A feeding robot runs under a galvanised I-beam in a cattle barn. We need one fitting that grips a flange of that beam anywhere along it, without drilling.

- Rail: IPN 100. Flange 50 mm wide, up to 1.5 mm over; 6.8 mm thick at 12.5 mm from the middle, also up to 1.5 mm over; inner face sloping 14 per cent; web 4.5 mm.
- It goes on from the rail's end. It serves on the top flange as a hanger and on the bottom flange as an end stop.
- An M8 bolt runs along the rail, 21 mm outside the flange's outer face. It holds a strap or a buffer.
- Load: 1.8 kN straight away from the flange, or 450 N along the rail.
- It must also pinch a 1.5 mm steel sheet against the outer face.
- Wheels on the bottom flange pass 21 mm inside the top flange's outer face.
- 550 a year, in damp air with ammonia.

The shape is a flat profile, so I laser-cut it from 12 mm S235 plate and zinc plate it. No bending or welding is needed.

The slot is 52.4 mm wide, which leaves 1.2 mm beside each flange edge for rolling tolerance. Two jaws reach in under the flange at its own 14 per cent slope and leave 18 mm open for the web. They end 16 mm from the outer face, 5 mm clear of the wheels. Where both flanges are 1.5 mm over, the jaws hang 1.5 mm deeper and the wheels run 1.5 mm higher, which still leaves 2 mm. Jaws that end at 18 mm would touch the wheels there.

Two M6 screws, 17 mm either side of the middle, press on the flange and pull the jaws tight. The slot's floor stands 3.5 mm off the outer face, because a flange 1.5 mm over needs 3 mm with the 1.5 mm sheet. A floor 2 mm off would be 1 mm short there. The screw holes are clear for the first 17 mm and threaded for the last 13.5 mm.

At 1.8 kN each jaw takes 900 N, and its screw's push comes on top. Tightened to 2 N m, a screw pushes with about 2/(0.2 x 0.006) = 1670 N, so a jaw takes at most 2570 N. Even at its tip, 17.2 mm out, that gives 2570 x 17.2/246 = 180 MPa at the 11.1 mm deep root, against 235 MPa for S235. The 10 N m that is usual for an M6 screw could bend the jaws, so the screws get 2 N m and no more.

Along the rail, friction of 0.15 at screws and jaws holds 2 x 0.15 x 3340 = 1000 N, against 450 N. That load also tips the clamp with 450 x 27 = 12 N m, and the grip on half the plate's thickness resists with 3340 x 6 = 20 N m.

The part in FreeCAD (millimetres):

```python
"""Rail clamp."""

import FreeCAD as App
import Part
from FreeCAD import Vector

UP = Vector(0, 0, 1)
BACK = Vector(0, 1, 0)
SIDES = (-1, 1)
CLEAR = {3: 3.4, 4: 4.5, 5: 5.5, 6: 6.6, 8: 9, 10: 11, 16: 17}
RAIL_W = 50
RAIL_FLANGE = 6.8
RAIL_SLOPE = 0.14
RAIL_PLAY = 1.2  # beside each flange edge: the rolled width may be 1.5 over
CLAMP_T, CLAMP_W, CLAMP_DEEP, CLAMP_JAW, CLAMP_HOLE, CLAMP_SCREW = 12, 90, 34, 16, 21, 17  # the jaws clear the wheels by 2 where both flanges are 1.5 over


def flange_top(y):
    """Height of the rail flange's sloping face, y from the web's middle."""
    return RAIL_FLANGE - RAIL_SLOPE * (y - RAIL_W / 4)


def holes(d, axis, points, depth):
    return [Part.makeCylinder(d / 2, depth, Vector(*p), axis) for p in points]


def make_rail_clamp():
    """Slides over one flange, as a hanger on top or an end stop below; y = 0 is the flange's outer face."""
    toe, jaw = RAIL_W / 2 + RAIL_PLAY, 9
    slot = [(toe, -3.5), (toe, flange_top(toe)), (jaw, flange_top(jaw)), (jaw, CLAMP_JAW)]  # takes a flange 1.5 over and a 1.5 sheet
    side = [(CLAMP_W / 2, CLAMP_JAW), (CLAMP_W / 2, -12), (CLAMP_SCREW + 11, -CLAMP_DEEP)]
    corners = side + [(-x, y) for x, y in side[::-1]]
    points = slot + corners + [(-x, y) for x, y in slot[::-1]]
    outline = Part.makePolygon([Vector(x, y, -CLAMP_T / 2) for x, y in points + points[:1]])
    clamp = Part.Face(outline).extrude(UP * CLAMP_T)
    edges = [e for e in clamp.Edges
             if any(e.CenterOfMass.distanceToPoint(Vector(x, y, 0)) < 0.001 for x, y in corners)]
    clamp = clamp.makeFillet(4, edges)

    screws = [(s * CLAMP_SCREW, -CLAMP_DEEP, 0) for s in SIDES]
    cuts = holes(CLEAR[8], UP, [(0, -CLAMP_HOLE, -CLAMP_T / 2)], CLAMP_T)
    cuts += holes(6, BACK, screws, CLAMP_DEEP)  # tapped
    cuts += holes(CLEAR[6], BACK, screws, CLAMP_DEEP / 2)
    for hole in cuts:
        clamp = clamp.cut(hole)
    return clamp.removeSplitter()


result = make_rail_clamp()
Part.show(result)
```
